A 25 mm carbon tube carries a drone's front lift motor, and this fairing streamlines its end. Measure forward from the joint with the wing's fairing, and up from the tube's axis. The section at the joint is 44 mm wide, from 17 mm below to 19 mm above. Two 4 mm pegs stand 4 mm out of the joint, 16.5 mm to each side of the axis. The tube ends at 252 mm.

The motor's axis is at 205 mm. Two clamps, 8 mm long and 40 mm wide, grip the tube 33 mm ahead of it and behind it, from 14.5 mm below to 14 mm above the axis. They carry a 78 x 42 x 3 mm motor plate, whose corners have a 5 mm radius, and all the thrust. The motor's bell is 59 mm across, and the propeller turns from 50 mm up. Clamps go in before the tube is pushed through. Rain gets in. Forty a year.

Only air loads reach this piece, so it can be a thin shell. I print it in PA12 with a 0.9 mm skin, 280 mm long, widening to 60 mm round the motor and closing to a blunt point.

The tube centres it: the 3 mm end wall and two 2 mm bulkheads have 25.3 mm holes and are bonded on. The pegs only have to stop it turning, so they enter radial slots with 0.4 mm of float each way. Round holes would fight the tube for position.

The clamps drop in from above through slots 0.3 mm larger all round. Small rests underneath hold them at the tube's height while the tube is pushed through. A ledge 0.15 mm below the motor plate keeps it level as the clamps are tightened, yet leaves the load on the metal. A 62 mm well clears the turning bell. Water leaves by a 3 mm hole at the lowest point under the motor.

CAD program (build123d, mm):

```python
"""Boom nose. x runs forward and z up; the joint is at x = 215, and the tube's axis at y = 0, z = 323."""

import math
from bisect import bisect
from build123d import *

CUT, FAR = Mode.SUBTRACT, 300
ALONG_X = Rot(0, 90, 0)
FAIRING_SKIN = 0.9
BOND = 0.3
SLIP = 0.3
DRAIN_D = 3
BOOM = [(-566, 14, 309, 337, 323, 2, 2), (-515, 15, 308, 338, 323, 2.1, 2.1), (-478, 20, 307, 342, 322, 2.5, 2.4),
        (-455, 27, 306, 346, 321, 3, 2.6), (-420, 30, 306, 347, 321, 3, 2.6), (-388, 27, 306, 346, 321, 3, 2.6),
        (-335, 22, 306, 344, 321, 2.5, 2.5), (-200, 22, 306, 345, 321, 2.4, 2.5), (0, 24, 306, 352, 321, 2.3, 2.5),
        (115, 24, 306, 358, 321, 2.2, 2.5), (165, 23, 306, 350, 321, 2.3, 2.5), (215, 22, 306, 342, 321, 2.4, 2.5),
        (335, 22, 306, 341, 320, 2.5, 2.5), (388, 27, 305, 343, 320, 3, 2.6), (420, 30, 305, 344, 319, 3, 2.6),
        (455, 27, 305, 343, 319, 3, 2.6), (474, 19, 308, 334, 318, 2.4, 2.3), (487, 11, 310, 326, 317, 2, 2), (495, 3.5, 313, 320, 316.5, 2, 2)]
ROTOR_X = 420
BOOM_Z = 323
BOOM_JOINTS = (-200, 215)
TUBE_D = 25
TUBE_X = (-700, 467)
BOOM_PEGS = [Pos(x, y, BOOM_Z) * Rot(0, math.copysign(90, x), 0) for x in BOOM_JOINTS for y in (-16.5, 16.5)]  # clock the fairings
BOOM_PEG_D, BOOM_PEG_L, BOOM_PEG_FLOAT = 4, 4, 0.4  # the tube centres a fairing, so its pegs lie in radial slots
CLAMP_X = 33
CLAMP_W = 40
CLAMP_L = 8
CLAMP_TOP = 14
CLAMP_BOTTOM = 14.5
PLATE_L, PLATE_W, PLATE_T, PLATE_R = 78, 42, 3, 5
MOTOR_Z = BOOM_Z + CLAMP_TOP + PLATE_T
LIFT_MOTOR = (59, 33, 52, 20, 5.5, 25, 3, 6)


def blend(table, at):
    """The table's row at any place, on curves that pass through its rows and never overshoot them."""
    rates = [[(v - u) / (b[0] - a[0]) for u, v in zip(a, b)] for a, b in zip(table, table[1:])]
    slopes = [rates[0], *([2 * p * q / (p + q) if p * q > 0 else 0 for p, q in zip(a, b)] for a, b in zip(rates, rates[1:])), rates[-1]]
    k = min(max(bisect([row[0] for row in table], at) - 1, 0), len(table) - 2)
    h = table[k + 1][0] - table[k][0]
    t = (at - table[k][0]) / h
    return [(1 + 2 * t) * (1 - t) ** 2 * a + t * (1 - t) ** 2 * h * p + t * t * (3 - 2 * t) * b + t * t * (t - 1) * h * q
            for a, b, p, q in zip(table[k], table[k + 1], slopes[k], slopes[k + 1])]


def steps(first, last, count):
    return [first + (last - first) * k / (count - 1) for k in range(count)]


def oval(table, x, wall=0):
    """The boom's section at x, a wall's thickness inside its skin."""
    row, ahead = blend(table, x), blend(table, x + 0.1)
    half, bottom, top = (row[i] + way * wall * math.hypot(1, (ahead[i] - row[i]) / 0.1) for i, way in ((1, -1), (2, 1), (3, -1)))
    mid, edges = row[4], []
    for high, full in ((top - mid, row[5]), (bottom - mid, row[6])):
        turns = [(math.cos(a), math.sin(a)) for a in steps(0, math.pi, 11)]
        points = [Vector(x, half * c / (r := (abs(c) ** full + abs(s) ** full) ** (1 / full)), mid + high * s / r) for c, s in turns]
        edges.append(Edge.make_spline(points, [Vector(0, 0, way * high * math.pi / 10) for way in (1, -1)], parameters=list(range(11)), scale=False))
    return Wire(edges)


def streamline(table, first, last, count, wall=0):
    return Solid.make_loft([oval(table, x, wall) for x in steps(first, last, count)])


def block(xs, ys, zs, at=Location(), mode=Mode.ADD):
    with Locations(at * Pos(sum(xs) / 2, sum(ys) / 2, sum(zs) / 2)):
        Box(*(abs(b - a) for a, b in (xs, ys, zs)), mode=mode)


def posts(places, d, z0, z1, mode=Mode.ADD):
    """Round bosses, or holes, from z0 to z1 along each place's z."""
    with Locations(*[at * Pos(0, 0, (z0 + z1) / 2) for at in places]):
        Cylinder(d / 2, abs(z1 - z0), mode=mode)


def peg_slots(places, d, float_by, z0, z1, mode=Mode.ADD):
    """Slots d wide, in which a peg may lie float_by to either side along each place's x."""
    for at in places:
        with BuildSketch(Plane(at).offset(z0)) as outline:
            SlotCenterToCenter(2 * float_by, d)
        extrude(outline.sketch, amount=z1 - z0, mode=mode)


def pad(at, size, z0, z1, grow=0, mode=Mode.ADD):
    """A rounded rectangle of (length, width, corner) from z0 to z1, grown all round."""
    with BuildSketch(Plane(at).offset(z0)) as outline:
        RectangleRounded(size[0] + 2 * grow, size[1] + 2 * grow, max(size[2] + grow, 0.5))
    extrude(outline.sketch, amount=z1 - z0, mode=mode)


def shifted(places, by):
    return [at * by for at in places]


def hollowed(skin, room, frame, cuts, pads=None):
    """A printed shell: the skin less its room, in which the frame stays standing; then pads outside, and the cuts."""
    with BuildPart() as void:
        add(room)
        add(frame, mode=CUT)
    with BuildPart() as shell:
        add(skin)
        add(void.part, mode=CUT)
        if pads:
            add(pads)
        add(cuts, mode=CUT)
    return shell.part


ends = (BOOM_JOINTS[1], BOOM[-1][0])
motor_x = ROTOR_X
room_ends = (BOOM_JOINTS[1] + 3, 478)

motor, axis = Pos(motor_x, 0, MOTOR_Z), Pos(0, 0, BOOM_Z) * ALONG_X
with BuildPart() as frame:
    for x in (motor_x - math.copysign(dx, motor_x) for dx in (44, 125)):
        block((x - 1, x + 1), (-FAR, FAR), (0, 2 * FAR))
    pad(motor, (PLATE_L, 70, 5), -PLATE_T - 2, 20, grow=2)
    for x in (-CLAMP_X, CLAMP_X):  # the clamps lie on these while the tube is pushed through
        block((x - 2, x + 2), (-5, 5), (-50, BOOM_Z - CLAMP_BOTTOM - MOTOR_Z), motor)
with BuildPart() as cuts:
    posts([axis], TUBE_D + BOND, TUBE_X[0], TUBE_X[1] + 1)
    peg_slots(shifted(BOOM_PEGS, Rot(0, 0, 90)), BOOM_PEG_D + BOND, BOOM_PEG_FLOAT, -1, BOOM_PEG_L + 1)
    pad(motor, (PLATE_L, PLATE_W, PLATE_R), -PLATE_T - SLIP / 2, 30, grow=SLIP)
    pad(motor, (2 * CLAMP_X, PLATE_W - 8, 2), -PLATE_T - 4, 0)
    for x in (-CLAMP_X, CLAMP_X):
        pad(motor * Pos(x, 0, 0), (CLAMP_L, CLAMP_W, 0), -PLATE_T - 4, 0, grow=SLIP)
    posts([motor], LIFT_MOTOR[0] + 3, -SLIP, 30)
    posts([Pos(motor_x, 0, BOOM_Z)], DRAIN_D, -22, -CLAMP_BOTTOM)  # drain

result = hollowed(streamline(BOOM, *ends, 41), streamline(BOOM, *room_ends, 53, FAIRING_SKIN), frame.part, cuts.part)
```
